Part of a robot's charging connector, this piece holds a Type 2 insert in front of a wiring housing and keeps dust and fingers from 400 V parts indoors; one is needed a year. The insert and its retainer are 59.8 mm across and 12 mm deep together, held in by a front ring, with at least 20 mm of wiring room behind them; the housing has a 56 mm bore and four M3 threads on a 66 mm circle, into which long screws pass from the ring. A sensor, 10 mm wide and 24 mm long, sits 36.5 mm from the axis, midway between two of those threads, with its M3 screw 23 mm ahead of the housing, the piece must be earthed through its neighbours, and the connector may be pushed with 200 N.

A stepped tube does all of this, so it is turned from 6061-T6. From the front, a 60 mm seat 12 mm deep takes the insert and retainer flush, and its shoulder bears the push: 200 N on 864 mm² is only 0.23 MPa. Behind it a 50 mm bore leaves 26 mm for the wires.

At the rear a 55.94 mm spigot enters the housing. Its groove, 53.6 mm across, leaves 1.2 mm for a 1.5 mm O-ring, a squeeze of 20%.

Four plain holes run the full 38 mm, so the ring's screws clamp the whole stack. The front face and the shoulder round the spigot stay free of anodising, because that layer would insulate the sleeve from the earthed housing.

The outside is 76 mm, with a flat milled 1.5 mm deep for the sensor. Its M3 hole stops 4 mm short of the bore, so the wiring room stays closed. Two shallow rings are turned in the outside.

The part in OpenSCAD (millimetres):

```openscad
// Holder shell. Z = 0 is the front face of the wiring housing (cage). The faces that meet the
// housing and the front ring (bezel) are left bare, so the earthed housing earths all three.

$fn = 192;
eps = 0.01;

CLEAR_3 = 3.4;
LEAD = 0.5;  // lead-in chamfer of seats, spigots and shaft ends
SHELL_L = 38;
BEZEL_PCD = 66;
CAGE_BORE = 56;
SPIGOT_L = 7;
SHELL_GROOVE = 53.6;
SHELL_SEAMS = 75;
NOSE_RIM = 8;
NOSE_SEAT = 60;
RETAINER_T = 4;
SEAT_SENSOR = [7, 10, 24];
SEAT_SENSOR_AT = [36.5, 0, 23];

spigot = CAGE_BORE - 0.06;
seat_z = SHELL_L - NOSE_RIM - RETAINER_T;
half = SEAT_SENSOR[1] / 2 + 0.1;

// Places the children on a pitch circle.
module ring(count, pcd, first = 0) {
    for (k = [0 : count - 1])
        rotate([0, 0, first + 360 * k / count])
            translate([pcd / 2, 0, 0])
                children();
}

// A body of revolution about Z through [diameter, z] corners.
module turned(steps) {
    rotate_extrude()
        polygon([
            [0, steps[0][1]],
            for (s = steps) [s[0] / 2, s[1]],
            [0, steps[len(steps) - 1][1]]
        ]);
}

module body() {
    turned([
        [spigot - 1, -SPIGOT_L],
        [spigot, LEAD - SPIGOT_L],
        [spigot, -5],
        [SHELL_GROOVE, -5],
        [SHELL_GROOVE, -2.8],
        [spigot, -2.8],
        [spigot, 0],
        [74, 0],
        [76, 1],
        for (z = [8, 29])
            each [[76, z], [SHELL_SEAMS, z], [SHELL_SEAMS, z + 1.5], [76, z + 1.5]],
        [76, SHELL_L]
    ]);
}

// Through bore and nose seat with its lead-in.
module bore() {
    turned([
        [50, -SPIGOT_L - eps],
        [50, seat_z],
        [NOSE_SEAT, seat_z],
        [NOSE_SEAT, SHELL_L - LEAD],
        [NOSE_SEAT + 2 * (LEAD + eps), SHELL_L + eps]
    ]);
}

difference() {
    body();
    bore();

    // Bezel screws
    ring(4, BEZEL_PCD, 45)
        translate([0, 0, -eps])
            cylinder(d = CLEAR_3, h = SHELL_L + 2 * eps);

    // Flat for the seat sensor
    translate([SEAT_SENSOR_AT[0], -half, -eps])
        cube([40 - SEAT_SENSOR_AT[0], 2 * half, SHELL_L + 2 * eps]);

    // Blind hole behind the seat sensor
    translate(SEAT_SENSOR_AT + [eps, 0, 0])
        rotate([0, -90, 0])
            cylinder(d = 3, h = 7.5 + eps);
}
```
